- Clamps a magnet-carrying steel sleeve, and the bearing ring ahead of it, against a shoulder on a hollow motor shaft.
- Shaft thread: M34 x 1, usable for 7.5 mm behind the sleeve's end.
- Sleeve end: flat ring, 34 mm inside and 37.4 mm outside.
- Clamp force: at least 4 kN, so that friction carries the motor's 3.9 N m peak.
- Surroundings: a fixed circuit board with a 43.5 mm bore encircles it; a bearing housing begins 10.5 mm behind the sleeve's end.
- It turns at up to 2,200 rpm, and must come off for bearing changes with a hand tool from behind.
- 600 a year.

With only 43.5 mm around it, a hexagon or outside slots would waste room, so the nut is round, 42 mm across, and driven from its rear face. Four holes, 2 mm wide and 3 mm deep on a 38 mm circle, take a pin spanner.

Tightened to 30 N m it gives 30 / (0.2 x 0.034) = 4.4 kN. On the sleeve's ring of 191 mm² that is 23 MPa, light for steel. At 30 N m each of four pins pushes with 30 / (4 x 0.019) = 395 N, or 66 MPa on its hole, which C45 takes without hardening. The pins have the harder task: with the push at half the hole's depth, each bends under 395 x 1.5 = 590 N mm, which is 750 MPa in a 2 mm pin. The spanner therefore needs four pins of hardened steel; with two, the stress would double.

A thickness of 6 mm gives six turns of thread and stays within the shaft's 7.5 mm. The nut is turned from hollow bar. Clamping face and thread are cut in one chucking, so the face is square to the thread and does not bend the shaft. It is blackened against rust.

Nothing in the nut's shape keeps it from working loose as the motor starts and reverses, so it goes on with a drop of low-strength thread lock, which the spanner can still break. A full coat on so wide a thread could overload the spanner's pins.

CAD program (FreeCAD, mm):

```python
"""Lock nut."""

import math
import FreeCAD as App
import Part
from FreeCAD import Vector

LEAD_IN = 0.3
SLEEVE_BORE = 34
NUT_D, NUT_T, NUT_FACE_D, NUT_KEY_PCD, NUT_KEY_D, NUT_KEY_DEEP = 42, 6, 40, 38, 2, 3


def polar(radius, angle):
    return radius * math.cos(math.radians(angle)), radius * math.sin(math.radians(angle))


def slope(angle):
    return math.tan(math.radians(angle))


def circle_of(radius, count, start=0):
    return [polar(radius, start + k * 360 / count) for k in range(count)]


NUT_KEY_POINTS = circle_of(NUT_KEY_PCD / 2, 4)


def turned(profile):
    """Revolves a closed profile of (diameter, z) about Z."""
    points = [Vector(d / 2, 0, z) for d, z in profile]
    section = Part.Face(Part.makePolygon(points + points[:1]))
    return section.revolve(Vector(0, 0, 0), Vector(0, 0, 1), 360)


def tip(d, z, inward, size=LEAD_IN):
    """Two profile points: the chamfer of a shaft's end at z."""
    return [(d - 2 * size, z), (d, z + inward * size)]


def drilled(d, deep):
    """A blind hole down from z = 0, with the point of a 140 degree drill."""
    return turned([(0, 0), (d, 0), (d, -deep), (0, -deep - d / 2 * slope(20))])


NUT_OUTSIDE = [(NUT_FACE_D, 0), (NUT_D, 1), *tip(NUT_D, NUT_T, -1)[::-1]]

nut = turned([*NUT_OUTSIDE, (SLEEVE_BORE, NUT_T), (SLEEVE_BORE, 0)])
key_hole = drilled(NUT_KEY_D, NUT_KEY_DEEP)
for x, y in NUT_KEY_POINTS:  # for a pin spanner
    nut = nut.cut(key_hole.translated(Vector(x, y, NUT_T)))

result = nut
Part.show(result)
```
